A bag sealer is worked by pushing down on a knob near the end of its arm, hundreds of times on a busy day. Design the knob. Datum: the point on the arm's top where its axis stands.

- Seat: a nearly flat land, 20 mm wide, on a roof 2.5 mm thick with a 4.6 mm hole.
- Fastening from inside the arm: one 4.2 × 16 mm tapping screw.
- Load: 50 N downward from the palm or fingers, anywhere on the top, also at its edge.
- Height above the seat: 50 mm at most.
- No sharp edges, and no metal within reach of the hand.
- Dry indoor use; 60,000 a year.

The palm wants a broad, smooth top, while the seat is only 20 mm wide. That makes a mushroom: a cap 46.5 mm across on a stem 18.7 mm across at its foot, 29 mm high in all. ABS, injection moulded, keeps metal away from the hand.

The worst push is at the cap's edge. It tips the knob about the stem's edge and pulls on the screw with 50 × (23.25 − 9.35)/9.35 = 74 N. The screw has 13.5 mm of length in the central post to hold this.

Everything is cored from below, so a plain two-plate tool makes it. The cap is a 2.5 mm shell. The stem is a tube about 2 mm thick, tied by two crossed 1.4 mm ribs to an 8 mm post with a 3.5 mm moulded hole. The top is crowned by 5.5 mm with a 5 mm edge radius, and the rim is rounded by 1 mm.

CAD program (CadQuery, mm):

```python
"""Press knob."""

from math import radians, sqrt, tan
import cadquery as cq

WALL = 2.5
RIB_T = 1.4
KNOB_D, KNOB_H, KNOB_CROWN, KNOB_RIM, KNOB_EDGE, STEM_D = 46.5, 29, 5.5, 20, 1, 19


def cored(d, depth):
    """A moulded hole, d at its mouth, with draft."""
    return cq.Workplane(obj=cq.Solid.makeCone(d / 2, d / 2 - depth * tan(radians(0.6)), depth))


def skin(inset, edge):
    """Points down one side of the cap wall, from the axis to the rim.

    edge is the rim's rounding, negative on the outside of the cap.
    """
    r, top, corner_r = KNOB_D / 2 - inset, KNOB_H - inset, 5 - inset
    x, drop = r - 0.2, KNOB_CROWN * r / (KNOB_D / 2)

    # the crown is level at the axis
    crown_r = (x**2 + drop**2) / (2 * drop)
    crown = cq.Vector(0, top - crown_r)

    # corner fillet, between the crown and the leaning side
    shoulder = cq.Vector(x, top - drop)
    down = (cq.Vector(r, KNOB_RIM) - shoulder).normalized()
    start = shoulder + cq.Vector(down.y, -down.x) * corner_r
    a = start - crown
    b = a.dot(down)
    corner = start + down * (-b - sqrt(b**2 - a.dot(a) + (crown_r - corner_r) ** 2))

    # the rim's rounding takes up the rest of the side and meets the corner fillet
    rim_z = KNOB_RIM + abs(edge)
    reach = corner_r + edge
    rim = cq.Vector(corner.x + sqrt(reach**2 - (rim_z - corner.y) ** 2), rim_z)

    out = (corner - crown).normalized()
    return (
        cq.Vector(0, top),
        crown + (cq.Vector(0, 1) + out).normalized() * crown_r,
        crown + out * crown_r,
        corner + (rim - corner) * (corner_r / reach),
        cq.Vector(rim.x, KNOB_RIM),
    )


apex, middle, shoulder, side, foot = skin(0, -KNOB_EDGE)
in_apex, in_middle, in_shoulder, in_side, in_foot = skin(WALL, KNOB_EDGE)

knob = (
    cq.Workplane("XZ")
    .moveTo(apex.x, apex.y)
    .threePointArc(middle, shoulder)
    .tangentArcPoint(side, relative=False)
    .tangentArcPoint(foot, relative=False)
    .lineTo(in_foot.x, in_foot.y)
    .tangentArcPoint(in_side, relative=False)
    .tangentArcPoint(in_shoulder, relative=False)
    .threePointArc(in_middle, in_apex)
    .close()
    .revolve(360, (0, 0, 0), (0, 1, 0))
)

# stem: a tube, a core post and two crossed ribs, all thicker towards the cap
stem_h = KNOB_H - 2
grow = stem_h * tan(radians(0.7))
tube_r, bore_r = STEM_D / 2 - 0.15, STEM_D / 2 - 2.2

tube = (
    cq.Workplane("XZ")
    .polyline([(bore_r, 0), (tube_r, 0), (tube_r + grow, stem_h), (bore_r - grow, stem_h)])
    .close()
    .revolve(360, (0, 0, 0), (0, 1, 0))
)
post = cq.Workplane(obj=cq.Solid.makeCone(4, 4 + grow, stem_h))
rib = (
    cq.Workplane("YZ")
    .polyline([
        (-RIB_T / 2, 0),
        (RIB_T / 2, 0),
        (RIB_T / 2 + grow, stem_h),
        (-RIB_T / 2 - grow, stem_h),
    ])
    .close()
    .extrude((STEM_D - 2) / 2, both=True)
)
stem = tube.union(rib).union(rib.rotate((0, 0, 0), (0, 0, 1), 90)).union(post)

result = knob.union(stem).cut(cored(3.5, KNOB_H - WALL))
```
